A full 5 L glass bottle, 65 N, stands on the thin steel hood of a pump box. Three supports under the hood must take that weight down to the base plate, so that the hood doesn't sag.

With z = 0 on the base plate's upper face, the hood's underside lies at z 241.8. The supports stand 120° apart on a circle of radius 80 about the bottle's axis; the bottle is 186 across. The base has a 4.5 hole for each, reached from below. The hood can't be drilled there, and it's lifted off for service.

Reckon with a bottle set down hard on one support, say 130 N. Wiring runs nearby, and motors warm the box slightly. 150 a year.

The load is small: 130 N on a 16 mm round bar is less than 1 MPa. Length matters more than strength. A short pillar lets the hood sag on to it, and a long one lifts the hood off its screws. So the pillar is sawn to 241.8 mm, exactly the space between base and hood.

I choose 16 mm aluminium bar. Standing free at the top, it would buckle only at π² × 69 000 × 3217 / (4 × 241.8²), about 9 kN. The diameter gives a broad foot that stands square on the base, and a flat top that doesn't dent the sheet.

One M4 thread, 10 mm deep, in the lower end takes a screw from below. The top stays plain and only touches the hood, which can be lifted off without loosening anything here. Sawing, one tapped hole and anodising are all the work it needs.

The part in build123d (millimetres):

```python
"""Bottle pillar. Leads the bottle's weight to the base."""

from build123d import *

SKIN = 1.2  # all covers; bent at an inside radius of one thickness
PITCH = {2: 0.4, 3: 0.5, 4: 0.7, 5: 0.8, 6: 1.0, 8: 1.25}
BOX_FOOT = 28
BOX_TOP = 276
BOX_BASE_T = 5
BOX_BASE_Z = BOX_FOOT + BOX_BASE_T
PILLAR_D = 16
UP = (0, 0, 1)
DOWN = (0, 0, -1)
BELOW, ABOVE = (Align.CENTER, Align.CENTER, Align.MAX), (Align.CENTER, Align.CENTER, Align.MIN)
CUT = Mode.SUBTRACT


def at(x=0, y=0, z=0, way=UP):
    """A place whose z axis points the given way: out of the face that a screw bears on."""
    return Plane((x, y, z), x_dir=(0, way[0], 0) if way[0] else (1, 0, 0), z_dir=way).location


def disc(d, z0, z1, mode=Mode.ADD):
    with Locations((0, 0, z0)):
        Cylinder(d / 2, z1 - z0, align=ABOVE, mode=mode)


def drill(places, d, depth):
    with Locations(*places):
        Cylinder(d / 2, depth, align=BELOW, mode=CUT)


def tap(places, size, depth):
    """A blind thread, with its pilot hole three pitches deeper."""
    drill(places, size, depth)
    drill(places, size - PITCH[size], depth + 3 * PITCH[size])


with BuildPart() as p:
    disc(PILLAR_D, 0, BOX_TOP - SKIN - BOX_BASE_Z)
    tap([at(0, 0, 0, DOWN)], 4, 10)

result = p.part
```
